This piece closes the top of a sheet cover round an upright air cylinder and carries that cover.

- Datum: the cylinder's axis, at its top face.
- The cylinder is 54 mm square. Its top has four M6 threads on a 38 mm square and a round collar, 35 mm in diameter and 4 mm high.
- The cover's skin is 2 mm steel sheet, bent to three sides, and ends level with the cylinder's top. Its outer faces are at x = ±45 and y = −42, with 4 mm outside corners; the sides end at y = +30. Air fittings leave at the open side.
- The skin weighs about 0.7 kg. Nothing else loads it.
- Oil mist and vibration; 30 a year.

The cylinder's top already has four threads, so the lid can hang the whole cover from them and needs no bracket. At 0.7 kg, 2 mm DC01 is ample, and it welds evenly to a skin of the same thickness.

It is a flat laser blank, 90 × 84 mm, with 4 mm corners to follow the skin. At the rear it runs 12 mm past the sides.

The collar would hold the lid off the cylinder, so it passes a 37 mm hole with 1 mm to spare all round. The four 6.6 mm screw holes keep 5 mm of metal to that hole: 26.9 − 18.5 − 3.3. The lid therefore lies flat on the cylinder and the screws clamp it there.

The model, in FreeCAD:

```python
"""Head cover lid."""

import FreeCAD as App
import Part
from FreeCAD import Vector


def both(size):
    return -size, size


def grid(xs, ys, zs):
    return [Vector(x, y, z) for x in xs for y in ys for z in zs]


CLEAR = {3: 3.2, 4: 4.5, 5: 5.5, 6: 6.6, 8: 9, 10: 11, 12: 13.5, 16: 17.5, 20: 22}
SHEET = 2
BEND_R = 2
PICK_CYLINDER = dict(screws=38, collar=35)
COVER = (90, 84)


def holes(shape, d, points, depth):
    return shape.cut([Part.makeCylinder(d / 2, depth, p) for p in points])


c = PICK_CYLINDER
lid = Part.makeBox(COVER[0], COVER[1], SHEET, Vector(-COVER[0] / 2, -COVER[1] / 2, 0))
corners = [e for e in lid.Edges if e.BoundBox.ZLength > SHEET / 2]
lid = lid.makeFillet(SHEET + BEND_R, corners)
lid = lid.cut(Part.makeCylinder(c["collar"] / 2 + 1, SHEET))
lid = holes(lid, CLEAR[6], grid(both(c["screws"] / 2), both(c["screws"] / 2), [0]), SHEET)

result = lid
Part.show(result)
```
